- Job: cover the right half of a plate loader's mechanism, beside the slot along which its head travels.
- Datum: x right from the machine's centre plane, y back from the centrifuge's front face, z up from the bench.
- Stands on a base plate, top at z 5. The plate's edge runs through (67, -257), (89, -238) and back along x 89 to y -118, where it steps out to x 102. On this ledge a pad stands from x 89.5, up to z 9, between y -117 and -14.
- Base lugs with M3 threads: at x 53 in front and y -8 at the side, both at z 9. Lug faces lie at y -254.5 and x 86.5.
- A step on the base's front edge reaches x 43.5 and z 8.
- The head's shroud, x ±30, runs in the slot. An arm with a circuit board passes sideways under the cover, up to z 30, from y -210 back.
- Stage bracket outside, from x 90.5; from z 43.5 up it leans inward over the cover. Centrifuge: front at y 0, underside at z 42.
- Wiped with 70% ethanol; seen and touched.
- 200 a year.

At 200 a year an injection mould is hard to pay off, and vacuum-cast polyurethane is too soft, as the slot side shows below. So the cover is milled from aluminium 6061-T6, with paint. The walls are 2.5 mm throughout. That fills the space outside the base's lugs. The upright inner corners have a 4 mm radius, so that a stout cutter can reach the 34 mm down to the top's underside.

The outside follows the base's edge and then keeps to x 89, which leaves 0.5 mm to the pad and 1.5 mm to the stage bracket. The slot side stands at x 33, 3 mm clear of the shroud. The top is at z 41.7 and the open rear end at y -0.3, just short of the centrifuge.

The moving arm needs the slot side open, so that wall is cut away up to z 31 from y -250 to the rear. The strip left above it stiffens the top's edge, but in polyurethane not enough. At the rear the top hangs 53.5 mm out from the outer wall, which bends with it over the 30 mm above its screw. Even if 100 mm of their length shares a hand's 20 N, a polyurethane edge sags 20 × 53.5² × (53.5 / 3 + 30) / (2000 × 130) = 10.5 mm, and the strip clears the moving arm by only 1 mm. Aluminium, being 35 times as stiff, sags 0.3 mm by the same sum, and 0.6 mm if only 50 mm of the length shares the load. A notch at the front foot clears the base's step by 0.3 mm.

Two countersunk M3 holes keep the screw heads flush for wiping. The countersinks stay free of paint, so that the screws bond the metal cover to the base. The top edges are rounded 2 mm for hands and cloths.

The part in build123d (millimetres):

```python
"""Right side cover."""

from math import cos, radians, sin
from build123d import *

UP, DOWN, RIGHT, LEFT, BACK, FRONT = (0, 0, 1), (0, 0, -1), (1, 0, 0), (-1, 0, 0), (0, 1, 0), (0, -1, 0)
CUT, SIDES = Mode.SUBTRACT, (1, -1)


def record(name, fields):
    """Makes records whose values are read by these names."""
    return lambda *values: type(name, (), dict(zip(fields.split(), values)))


HALF = 164
DEPTH = 457
PLINTH = 42
PLATE = 8
ROOF = 236
SKIN = 1.5
FLOOR = PLINTH + PLATE
WINDOW_X = 83
PILLAR = 12
PILLAR_AT = [(151, 90), (151, 376)]
COVER_SCREW_Z = 144
DECK_PILLAR_AT = [(HALF - 2 * SKIN - PILLAR / 2, 217)]
POST_AT = [(140, 76), (140, 350)]
PANEL_T = 3
PANEL_Y = DEPTH - SKIN - PANEL_T
BOND_AT = (0, PANEL_Y, 172)
AXIS_Y = 168
GUARD_R = 153
GUARD_T = 4
DECK = 174
DECK_TOP = DECK + PLATE
NEST_Z = 88.2
SWING_R = 70
DROP = 30
HANGER_X = 74
PIVOT_Z = NEST_Z + DROP
PIN_WASHER = 2
ARM_X = 86
ARM_T = 18
ROTOR_H = 30
ROTOR_TOP = PIVOT_Z + ROTOR_H / 2
MOTOR_Z = 166
CUP_T = 6
BUFFER = 15
BUFFER_R = 62
CUP_TOP = DECK_TOP + BUFFER + CUP_T
INDEX_AT = (HANGER_X + 3, AXIS_Y - SWING_R)
INDEX_L = 57
DOOR_LIFT = 73
BOLT_X = -89
BOLT_Z = 163
OPENING = WINDOW_X + 1
GUIDE_Z = (FLOOR, 232)
GUIDE_FLANGE = 2.5
FRAME_Y, FRAME_X = (16, 22), 106.5
JAMB_ANGLE = 50
JAMB_AT = [(116, 29), (122, 48)]
RAM_X = 95
RAM_Z = (97, 131)
RAM_FOOT = 20
LINK_X = 88
LINK_L = 12
LINK_Z = sum(RAM_Z) / 2
JAMB_MID = (FLOOR + DECK) / 2
LIP = 5
STEP = 8
STEP_X = 43.5
SIDE_SCREW_Z = 9
NOSE, NOSE_X, NOSE_FACE, NOSE_CORNER, SLOT_X, WALL = -257, 89, 67, -238, 33, 2.5
PAD_Z = 7
STAGE_Y = -100
STAGE_X = (42, 52)
BRACKET_Y = (-73, -50)
STAGE_MID = sum(STAGE_X) / 2
BRACKET_MID = sum(BRACKET_Y) / 2
STAGE_PITCH = 7.5
Rail = record("Rail", "w h pitch screw sink top gap block_w block_l along across deep")
MINI_12, MINI_9, MINI_7 = Rail(12, 8, 25, 3, 4.5, 13, 3, 27, 34.7, 15, 20, 3.5), Rail(9, 6.5, 20, 3, 3.5, 10, 2, 20, 28.9, 10, 15, 3), Rail(7, 4.8, 15, 2, 2.3, 8, 1.5, 17, 22.5, 8, 12, 2.5)
TRANSFER = INDEX_AT[1] - STAGE_Y  # from the stage to the bucket
REACH = TRANSFER + 2
LIFT = (-22, 18)
Y_RAIL_X, Y_RAIL_Y, Y_RAIL_L, Y_BLOCK = -18, -80, 240, -180
Y_SCREW_X, Y_SCREW_Z, Y_NUT = -52, 23.5, (-176, -168)
Y_MOUNT = (Y_NUT[1] + REACH, Y_NUT[1] + REACH + 8)
Y_BEARING = (Y_NUT[0] - 10, Y_NUT[0] - 2)
FOOT, WEB, SHELF, Z_SCREW = (LIP + MINI_12.top, 22), (-209, -203), (34, 38), (9, -227.5)
COLUMN_X = (-27, -23)
Z_RAIL_Y = -233
Z_RAIL_L = 69
Z_STOP = 83
Z_BLOCK = Z_STOP - LIFT[1] - MINI_9.block_l / 2
LEG_X = COLUMN_X[1] + MINI_9.top
GRIP_Y, GRIP_Z, GRIP_RAIL_X, GRIP_RAIL_Y, GRIP_RAIL_L, MOUNT_X = -175, 99, 40, -195, 38, (14, 19)
Y_HOME, Z_HOME, GRIP_HOME = (-24, -250, 10), (Z_SCREW[0], -235), (57, -208)  # they sense the column's foot, the Z screw's tip and the right block's end
GRIP_BLOCK = GRIP_RAIL_X + (GRIP_RAIL_L - MINI_7.block_l) / 2
HEAD_TOP = 112
WING_Z = 87
HEAD_FLOOR = 91
Board = record("Board", "at l w holes")
CONTROLLER = Board((-62, 292, DECK_TOP + 6), 110, 76, [(x, y) for x in (-50, 50) for y in (-33, 33)])
LOADER_BOARD = Board((56, 394, LIP + 6), 80, 120, [(x, y) for x in (-35, 35) for y in (-55, 36)])
JUNCTION = Board((32, -169, FOOT[1] + 3), 64, 34, [(-27, 12), (27, 12)])
BOARD_T = 1.6
SUPPLY_AT, AMP_AT, VALVES_AT, EARTH_AT = (76, 374, FLOOR), (-72, 374, FLOOR), (62, 300, DECK_TOP), (0, 345, FLOOR)
SUPPLY_HOLES = [(-29, 0, 0), (26, 0, 0)]


def both(points):
    return [(s * p[0], *p[1:]) for s in SIDES for p in points]


def at_z(points, z):
    return [(x, y, z) for x, y in points]


def grid(centre, u, v):
    return [tuple(Vector(centre) + Vector(u) * a / 2 + Vector(v) * b / 2) for a in SIDES for b in SIDES]


def ring(r, z):
    return [(r * cos(radians(a)), AXIS_Y + r * sin(radians(a)), z) for a in range(45, 360, 90)]


def at_jamb(r, along=0):
    """A point on the radius where the guard meets the right door post, or so far along the tangent."""
    a = radians(JAMB_ANGLE)
    return r * sin(a) + along * cos(a), AXIS_Y - r * cos(a) + along * sin(a)


def rail_holes(rail, length):
    n = int((length - 8) // rail.pitch)
    return [(k - n / 2) * rail.pitch for k in range(n + 1)]


def board_holes(board, z):
    return [(board.at[0] + x, board.at[1] + y, board.at[2] + z) for x, y in board.holes]


Fix = record("Fix", "kind d length way seats")
CAP, FLAT, BUTTON = "ISO4762", "ISO10642", "ISO7380"
SENSOR_PITCH = 7.5
GUARD_SEATS = both([(*at_jamb(GUARD_R - GUARD_T - 0.1), JAMB_MID + s * 42) for s in SIDES])
INWARD = both([(-sin(radians(JAMB_ANGLE)), cos(radians(JAMB_ANGLE)), 0)])
FIX = {
    "post": Fix(FLAT, 6, 16, DOWN, at_z(both(POST_AT), 0)),
    "skirt right": Fix(BUTTON, 3, 8, RIGHT, [(HALF, y, SIDE_SCREW_Z) for y in (117, 217, 317)]),
    "skirt left": Fix(BUTTON, 3, 8, LEFT, [(-HALF, y, SIDE_SCREW_Z) for y in (117, 217, 317)]),
    "skirt rear": Fix(BUTTON, 3, 8, BACK, both([(8, DEPTH, SIDE_SCREW_Z)])),
    "nose": Fix(FLAT, 3, 8, FRONT, both([(53, NOSE, SIDE_SCREW_Z)])),
    "nose right": Fix(FLAT, 3, 8, RIGHT, [(NOSE_X, -8, SIDE_SCREW_Z)]),
    "nose left": Fix(FLAT, 3, 8, LEFT, [(-NOSE_X, -8, SIDE_SCREW_Z)]),
    "bracket": Fix(CAP, 3, 10, UP, both([(97, BRACKET_MID, PAD_Z + 4)])),
    "stage": Fix(FLAT, 3, 12, UP, both([(STAGE_MID, BRACKET_MID - k * STAGE_PITCH, NEST_Z) for k in (0, 1)])),
    "y rail": Fix(CAP, 3, 8, UP, [(Y_RAIL_X, Y_RAIL_Y + k, LIP + MINI_12.h - MINI_12.sink) for k in rail_holes(MINI_12, Y_RAIL_L)]),
    "y block": Fix(CAP, 3, 6, UP, grid((Y_RAIL_X, Y_BLOCK, FOOT[0] + 3), (MINI_12.across, 0, 0), (0, MINI_12.along, 0))),
    "y mount": Fix(FLAT, 3, 10, DOWN, [(Y_SCREW_X + s * 7, sum(Y_MOUNT) / 2, 0) for s in SIDES]),
    "y bearing": Fix(FLAT, 3, 12, DOWN, [(Y_SCREW_X + s * 4.5, sum(Y_BEARING) / 2, 0) for s in SIDES]),
    "y motor": Fix(FLAT, 3, 12, FRONT, grid((Y_SCREW_X, Y_MOUNT[0], Y_SCREW_Z), (26, 0, 0), (0, 0, 26))),
    "y home": Fix(CAP, 2, 10, FRONT, [(Y_HOME[0] + s * SENSOR_PITCH / 2, *Y_HOME[1:]) for s in SIDES]),
    "z motor": Fix(FLAT, 3, 8, UP, grid((*Z_SCREW, SHELF[1]), (26, 0, 0), (0, 26, 0))),
    "column": Fix(FLAT, 3, 10, LEFT, [(COLUMN_X[0], sum(WEB) / 2, z) for z in (22, 34)]),
    "z rail": Fix(CAP, 3, 6, RIGHT, [(COLUMN_X[1] + MINI_9.h - MINI_9.sink, Z_RAIL_Y, Z_STOP - Z_RAIL_L / 2 + k) for k in rail_holes(MINI_9, Z_RAIL_L)]),
    "z block": Fix(FLAT, 3, 6, RIGHT, grid((LEG_X + 3.5, Z_RAIL_Y, Z_BLOCK), (0, MINI_9.across, 0), (0, 0, MINI_9.along))),
    "head": Fix(FLAT, 3, 10, UP, [(LEG_X + 5, y, HEAD_FLOOR) for y in (-239, -211)]),
    "grip rail": Fix(CAP, 2, 6, UP, both([(GRIP_RAIL_X + k, GRIP_RAIL_Y, HEAD_FLOOR + MINI_7.h - MINI_7.sink) for k in rail_holes(MINI_7, GRIP_RAIL_L)[::2]])),
    "finger": Fix(CAP, 2, 6, UP, both(grid((GRIP_BLOCK, GRIP_RAIL_Y, GRIP_Z + 4), (MINI_7.along, 0, 0), (0, MINI_7.across, 0)))),
    "grip motor right": Fix(CAP, 2, 8, RIGHT, [(MOUNT_X[1], GRIP_Y + s * 8, GRIP_Z + 8) for s in SIDES]),
    "grip motor left": Fix(CAP, 2, 8, LEFT, [(-MOUNT_X[1], GRIP_Y + s * 8, GRIP_Z + 8) for s in SIDES]),
    "grip mount": Fix(CAP, 2, 8, DOWN, both([(MOUNT_X[0] + 2.8, GRIP_Y + s * 8.5, WING_Z) for s in SIDES])),
    "z home": Fix(CAP, 2, 8, UP, [(Z_HOME[0] + s * SENSOR_PITCH / 2, Z_HOME[1], HEAD_FLOOR + 5) for s in SIDES]),
    "grip home": Fix(CAP, 2, 8, UP, [(GRIP_HOME[0] + s * SENSOR_PITCH / 2, GRIP_HOME[1], HEAD_FLOOR + 5) for s in SIDES]),
    "plate sensor": Fix(CAP, 2, 8, DOWN, [(s * SENSOR_PITCH / 2, -156, WING_Z - 3) for s in SIDES]),
    "head cover": Fix(FLAT, 3, 8, UP, both([(12, -195, HEAD_TOP)])),
    "junction": Fix(CAP, 3, 8, UP, board_holes(JUNCTION, BOARD_T)),
    "loader board": Fix(CAP, 3, 12, UP, board_holes(LOADER_BOARD, BOARD_T)),
    "mount": Fix(FLAT, 6, 30, UP, at_z(both(POST_AT), FLOOR)),
    "pillar": Fix(FLAT, 6, 20, DOWN, at_z(both(PILLAR_AT + DECK_PILLAR_AT + JAMB_AT), PLINTH)),
    "deck": Fix(CAP, 6, 20, UP, at_z(both(DECK_PILLAR_AT + JAMB_AT), DECK_TOP)),
    "guard right": Fix(BUTTON, 6, 16, INWARD[0], GUARD_SEATS[:2]),
    "guard left": Fix(BUTTON, 6, 16, INWARD[1], GUARD_SEATS[2:]),
    "top": Fix(BUTTON, 6, 20, UP, at_z(both(PILLAR_AT), ROOF + PLATE)),
    "motor": Fix(CAP, 5, 12, DOWN, ring(32.5, MOTOR_Z - CUP_T)),  # IEC face flange FT65
    "cup": Fix(CAP, 4, 10, UP, ring(BUFFER_R, CUP_TOP)),
    "imbalance": Fix(CAP, 2, 10, UP, [(s * SENSOR_PITCH / 2, AXIS_Y + 58, CUP_TOP + 5) for s in SIDES]),
    "rotor": Fix(CAP, 5, 40, DOWN, [(0, AXIS_Y, ROTOR_TOP - ROTOR_H - PIN_WASHER)]),
    "pivot right": Fix(BUTTON, 5, 12, RIGHT, [(ARM_X + ARM_T + PIN_WASHER, AXIS_Y + s * SWING_R, PIVOT_Z) for s in SIDES]),
    "pivot left": Fix(BUTTON, 5, 12, LEFT, [(-ARM_X - ARM_T - PIN_WASHER, AXIS_Y + s * SWING_R, PIVOT_Z) for s in SIDES]),
    "index": Fix(CAP, 3, 60, UP, grid((*INDEX_AT, DECK_TOP + INDEX_L - 4), (20, 0, 0), (0, 20, 0))[::3]),
    "frame": Fix(FLAT, 4, 16, FRONT, both([(x, FRAME_Y[0], DECK + PLATE / 2) for x in (22, 66)])),
    "frame foot": Fix(FLAT, 3, 16, DOWN, both([((OPENING + FRAME_X) / 2, sum(FRAME_Y) / 2, PLINTH)])),
    "guide": Fix(FLAT, 3, 8, FRONT, both([(102.6, FRAME_Y[0] - GUIDE_FLANGE, sum(GUIDE_Z) / 2 + k * 52) for k in (-1.5, -0.5, 0.5, 1.5)])),
    "ram": Fix(CAP, 3, 25, BACK, [(RAM_X + s * 5, FRAME_Y[1] + RAM_FOOT, z) for s in SIDES for z in (RAM_Z[0] - 6, RAM_Z[1] + DOOR_LIFT + 6)]),
    "link": Fix(CAP, 3, 16, FRONT, [(LINK_X, FRAME_Y[1] + 1 - LINK_L, LINK_Z)]),
    "bolt": Fix(CAP, 3, 30, BACK, [(BOLT_X + s * 6, FRAME_Y[1] + 25, BOLT_Z + 8) for s in SIDES]),
    "panel": Fix(CAP, 4, 10, UP, both([(55, PANEL_Y - 14, FLOOR + PANEL_T)])),
    "panel earth": Fix(BUTTON, 4, 10, BACK, [(BOND_AT[0], PANEL_Y + PANEL_T, BOND_AT[2])]),
    "supply": Fix(FLAT, 3, 12, DOWN, [(SUPPLY_AT[0] + x, SUPPLY_AT[1], PLINTH) for x, *_ in SUPPLY_HOLES]),
    "amplifier": Fix(CAP, 4, 10, UP, grid((*AMP_AT[:2], FLOOR + 3), (100, 0, 0), (0, 76, 0))),
    "valves": Fix(CAP, 3, 25, UP, [(VALVES_AT[0] + s * 30, VALVES_AT[1], DECK_TOP + 18) for s in SIDES]),
    "controller": Fix(CAP, 3, 12, UP, board_holes(CONTROLLER, BOARD_T)),
    "earth": Fix(CAP, 4, 8, UP, [(*EARTH_AT[:2], FLOOR + 0.8)]),
    "cover right": Fix(BUTTON, 4, 10, RIGHT, [(HALF + 0.8, DECK_PILLAR_AT[0][1], COVER_SCREW_Z)]),
    "cover left": Fix(BUTTON, 4, 10, LEFT, [(-HALF - 0.8, DECK_PILLAR_AT[0][1], COVER_SCREW_Z)]),
    "cover rear": Fix(BUTTON, 4, 10, BACK, both([(62, DEPTH + 0.8, COVER_SCREW_Z)])),
}
CLEARANCE = {2: 2.4, 3: 3.4, 4: 4.5, 5: 5.5, 6: 6.6}


def outline(points):
    """A face through (u, v) or (u, v, corner radius)."""
    face = Face(Wire.make_polygon([p[:2] for p in points]))
    for p in points:
        if len(p) > 2:
            face = face.fillet_2d(p[2], [min(face.vertices(), key=lambda v: (Vector(v) - Vector(p[:2])).length)])
    return face


def prism(points, span, along="z", mode=Mode.ADD):
    """An outline in (x, y), (y, z) or (x, z), extruded over a span of the third axis."""
    plane, way = {"z": (Plane.XY, UP), "x": (Plane.YZ, RIGHT), "y": (Plane.XZ, BACK)}[along]
    face = outline(points) if isinstance(points, list) else points
    extrude(Pos(Vector(way) * min(span)) * (plane * face), abs(span[1] - span[0]), dir=way, mode=mode)


def box(u, v, span, r=0, along="z", mode=Mode.ADD):
    prism([(a, b, r) if r else (a, b) for a, b in ((u[0], v[0]), (u[1], v[0]), (u[1], v[1]), (u[0], v[1]))], span, along, mode)


def rods(points, way, d, length, mode=Mode.ADD):
    with Locations(*[Plane(p, z_dir=way) for p in points]):
        Cylinder(d / 2, length, align=(Align.CENTER, Align.CENTER, Align.MIN), mode=mode)


def holes(points, way, d, depth):
    rods(points, way, d, depth, CUT)


def countersinks(seats, way, d):
    with Locations(*[Plane(p, z_dir=way) for p in seats]):
        Cone(1.12 * d, d / 2, 0.62 * d, align=(Align.CENTER, Align.CENTER, Align.MIN), mode=CUT)


def cleared(*names, extra=0):
    """Clearance holes, countersunk for flat heads."""
    for f in map(FIX.get, names):
        holes(f.seats, -Vector(f.way), CLEARANCE[f.d] + extra, f.length)
        if f.kind == FLAT:
            countersinks(f.seats, -Vector(f.way), f.d)


def inset(face, by):
    return Face(face.outer_wire().offset_2d(-by))


def handed(part, side):
    return part if side > 0 else mirror(part, Plane.YZ)


side = 1

plan = outline([(SLOT_X, NOSE, 4), (NOSE_FACE, NOSE, 4), (NOSE_X, NOSE_CORNER, 4), (NOSE_X, 10), (SLOT_X, 10)])
pocket = outline([(SLOT_X, NOSE, 4 + WALL), (NOSE_FACE, NOSE, 4 + WALL), (NOSE_X, NOSE_CORNER, 4 + WALL), (NOSE_X, 10), (SLOT_X, 10)])  # inset by the wall, its corners keep 4 mm for the cutter
with BuildPart() as p:
    prism(plan, (LIP, PLINTH - 0.3))
    fillet(p.faces().sort_by(Axis.Z)[-1].edges(), 2)
    prism(inset(pocket, WALL), (LIP, PLINTH - 0.3 - WALL), mode=CUT)
    box((0, HALF), (-0.3, 10), (0, PLINTH), mode=CUT)
    box((NOSE + 7, 10), (0, 31), (SLOT_X, SLOT_X + WALL), 3, "x", CUT)  # the carriage's arms pass under
    box((0, STEP_X + 0.3), (NOSE, NOSE + 10), (LIP, STEP + 0.3), mode=CUT)
    cleared("nose", "nose right")

result = handed(p.part, side)
```
